A flat seal is needed between a servo motor's rear shield and its sensor cover. Both faces are machined flat.

The cover's face, about the shaft axis, is a ring from 73 to 80 mm diameter. At 137° it opens into a duct, 13 mm wide inside and 20 mm outside, which reaches radius 53.5 inside and 57 outside. Four ears, 13 mm wide, reach radius 50.5 at 0, 90, 180 and 280°. Each has an M4 screw at radius 44, with a steel washer around it, 9 mm across and 0.8 mm thick. The cover is screwed down hard on these washers, so they set the gap: 0.8 mm, give or take the 0.1 mm that ISO 7089 allows them.

It must keep out dust and splashes to IP54, beside a motor that runs above 100 °C. Quantity: 3,000 a year.

The washers hold the gap at a nominal 0.8 mm, so the sheet's thickness sets the squeeze. A 1 mm sheet is pressed by a fifth, which seals. Rubber keeps its volume, so the 3.5 mm band swells by some 0.4 mm at each edge, which harms nothing in the sensor's room.

Washers of 0.7 to 0.9 mm press a true 1 mm sheet by 30 to 10%, but a 0.9 mm sheet on 0.9 mm washers isn't pressed at all. So each lot of sheet is measured with its washers, and must be at least 0.1 mm thicker than they are.

Fluoro rubber (FKM) stands the heat beside the motor. The gasket is cut from sheet on a steel-rule die, which is a cheap tool for a flat outline.

The outline follows the cover's face, with a band 3.5 mm wide round the drum and duct. The ears are part of the gasket, and their 9 mm holes hold the washers in place while the cover goes on. About 2 mm of rubber is left beside each hole. The odd ear at 280° also shows which way round the gasket goes.

The model, in CadQuery:

```python
"""Cover gasket."""

import math
import cadquery as cq

RIB_T = 4
COVER_D = 78
COVER_WALL = 2.5
DUCT_R, DUCT_TURN, DUCT_W = 47, 137, 18
COVER_CIRCLE = 88
EAR_D = 11
COVER_TURNS = (0, 90, 180, 280)  # one screw is out of step, so that the cover fits only one way round
GASKET_T = 1
SPACER_D = 9


def polar(r, angle):
    return r * math.cos(math.radians(angle)), r * math.sin(math.radians(angle))


def at_turn(turn):
    return cq.Workplane("XY").transformed(rotate=(0, 0, turn))


def cover_body(inset, ears=False):
    """The drum over the sensor with the duct on its diagonal."""
    radius = COVER_D / 2 - inset
    duct_w = DUCT_W - 2 * inset
    body = at_turn(DUCT_TURN).circle(radius).extrude(GASKET_T)
    body = body.union(
        at_turn(DUCT_TURN).center(DUCT_R / 2, 0).slot2D(DUCT_R + duct_w, duct_w).extrude(GASKET_T)
    )
    if ears:
        ear_w = EAR_D - 2 * inset
        for turn in COVER_TURNS:
            body = body.union(
                at_turn(turn)
                .center(COVER_CIRCLE / 2 - EAR_D, 0)
                .slot2D(2 * EAR_D + ear_w, ear_w)
                .extrude(GASKET_T)
            )
    return (
        body.edges("|Z")
        .filter(lambda e: abs(math.hypot(e.Center().x, e.Center().y) - radius) < 0.01)
        .fillet(RIB_T + inset)
    )


screw_holes = (
    cq.Workplane("XY")
    .pushPoints([polar(COVER_CIRCLE / 2, turn) for turn in COVER_TURNS])
    .circle(SPACER_D / 2)
    .extrude(GASKET_T)
)

gasket = cover_body(-1, ears=True).cut(cover_body(COVER_WALL)).cut(screw_holes)

result = gasket
```
